An oil filter wrench has a 3/8 in square hole in its central pinion. This removable piece lets users drive it with a 1/2 in handle or a 21 mm spanner instead.

Heights are from the pinion's upper end, on which the piece rests.

- Pinion hole: 9.7 mm square, 12.4 mm deep and open below, where the filter lies; nothing may come through. Its mouth is 11.8 mm wide, tapering at 25° to the axis.
- A recess round the hole, 10.3 mm in diameter, takes a 4 mm ball centred 5.5 mm down.
- That ball and a spring (3.8 mm outside, 4.9 mm long when fitted) must hold the piece in, and must not fall out when it is unplugged.
- 1/2 in handle: ISO 1174, with its own detent ball. Spanner: ISO 691.
- 60 N·m either way.
- At most 25 mm above the pinion.
- Spanner faces must resist wear and rust.
- The shop can't cold-form steel above 35 HRC.

Hard spanner faces and a formable lip over the ball conflict, so the steel is 16MnCr5, cold-forged and case-hardened to 42 HRC everywhere but the end of the male square. That end stays at about 32 HRC, so the lip can be staked in to 3.5 mm over the ball. Nickel-chrome plating keeps off rust.

The square is 9.47 mm and 10.5 mm long, ending 1.9 mm inside the pinion. At its root 60 N·m gives 60,000/(0.208 × 9.47³) = 340 MPa in shear, against a yield of about 490.

The ball's hole is 4.1 mm wide and 8 mm deep, blind, so its floor carries the spring. It weakens the square there, which needs a test.

Above, a 20.9 mm hexagon surrounds a 12.85 mm socket, 16 mm deep, leaving about 1.9 mm of wall at the socket's corners. A turned recess 8 mm below the rim takes the handle's ball. The whole stands 20.5 mm high.

The part in CadQuery (millimetres):

```python
"""Adapter."""

import math

import cadquery as cq

CORNER = 0.5  # in the square socket
RECESS_R = 2.2
HEX_AF, HEX_CORNER = 20.9, 2  # ISO 691 spanner size 21
HEX_D, HEX_FROM, HEX_TO, ADAPTER_H = 23.6, 4.2, 18.7, 20.5
CROWN_D, CROWN_R, DISH_D, DISH_FLOOR, DISH_DEPTH = 20.4, 0.8, 19.2, 12, 1.8
SOCKET, SOCKET_DEPTH, RECESS_DEPTH = 12.85, 16, 8  # ISO 1174 1/2 in female square, at its full depth
RECESS_D = 14.4  # takes the ball of a 1/2 in handle
NECK_D, NECK_H = 15, 2.6
SQUARE, SQUARE_D, SQUARE_L, BALL_Z = 9.47, 12.4, 10.5, -5.5  # ISO 1174 3/8 in male square
NOSE = 1.5
BALL_HOLE = 4.1
BALL_DEPTH = 8
LIP_D, LIP_T, DENT_D, DENT = 3.5, 0.4, 4.9, 0.22  # the staked lip, and the ring that the punch leaves
SPRING_X = SQUARE / 2 - BALL_DEPTH


def adapter_profile():
    """Half section from the tip of the male square to the dished mouth; z = 0 is the shoulder."""
    return [(0, -SQUARE_L), (SQUARE_D / 2 - NOSE, -SQUARE_L), (SQUARE_D / 2, NOSE - SQUARE_L), (SQUARE_D / 2, 0),
            (NECK_D / 2, 0), (NECK_D / 2, NECK_H), (HEX_D / 2, HEX_FROM), (HEX_D / 2, HEX_TO), (CROWN_D / 2, ADAPTER_H),
            (DISH_D / 2, ADAPTER_H), (DISH_FLOOR / 2, ADAPTER_H - DISH_DEPTH), (0, ADAPTER_H - DISH_DEPTH)]


def adapter_section():
    points = adapter_profile()
    return cq.Sketch().polygon(points + points[:1]).vertices(">Y").fillet(CROWN_R).reset()


staked = True

section = (
    adapter_section()
    .push([(RECESS_D / 2 - RECESS_R, ADAPTER_H - RECESS_DEPTH)])
    .circle(RECESS_R, mode="s")
    .reset()
)
adapter = cq.Workplane("XZ").placeSketch(section).revolve(360, (0, 0, 0), (0, 1, 0))

flats = (
    cq.Workplane("XY")
    .polygon(6, HEX_AF / math.cos(math.pi / 6))
    .extrude(ADAPTER_H)
    .edges("|Z")
    .fillet(HEX_CORNER)
)
square = cq.Workplane("XY").rect(SQUARE, SQUARE).extrude(-SQUARE_L)
adapter = adapter.intersect(flats.union(square))

socket = (
    cq.Workplane("XY", origin=(0, 0, ADAPTER_H))
    .rect(SOCKET, SOCKET)
    .extrude(-SOCKET_DEPTH)
    .edges("|Z")
    .fillet(CORNER)  # the floor's edges are left sharp
)
adapter = adapter.cut(socket)

# the detent's hole
face, hole = SQUARE / 2, BALL_HOLE / 2
mouth = [(face, LIP_D / 2), (face - LIP_T, hole)] if staked else [(face, hole)]
detent = (
    cq.Workplane("XY", origin=(0, 0, BALL_Z))
    .polyline([(SPRING_X, 0), (face, 0), *mouth, (SPRING_X, hole)])
    .close()
    .revolve(360, (0, 0, 0), (1, 0, 0))
)
adapter = adapter.cut(detent)
if staked:
    dent = (
        cq.Workplane("XY", origin=(0, 0, BALL_Z))
        .moveTo(face, DENT_D / 2)
        .polygon(4, 2 * DENT)
        .revolve(360, (0, 0, 0), (1, 0, 0))
    )
    adapter = adapter.cut(dent)

result = adapter
```
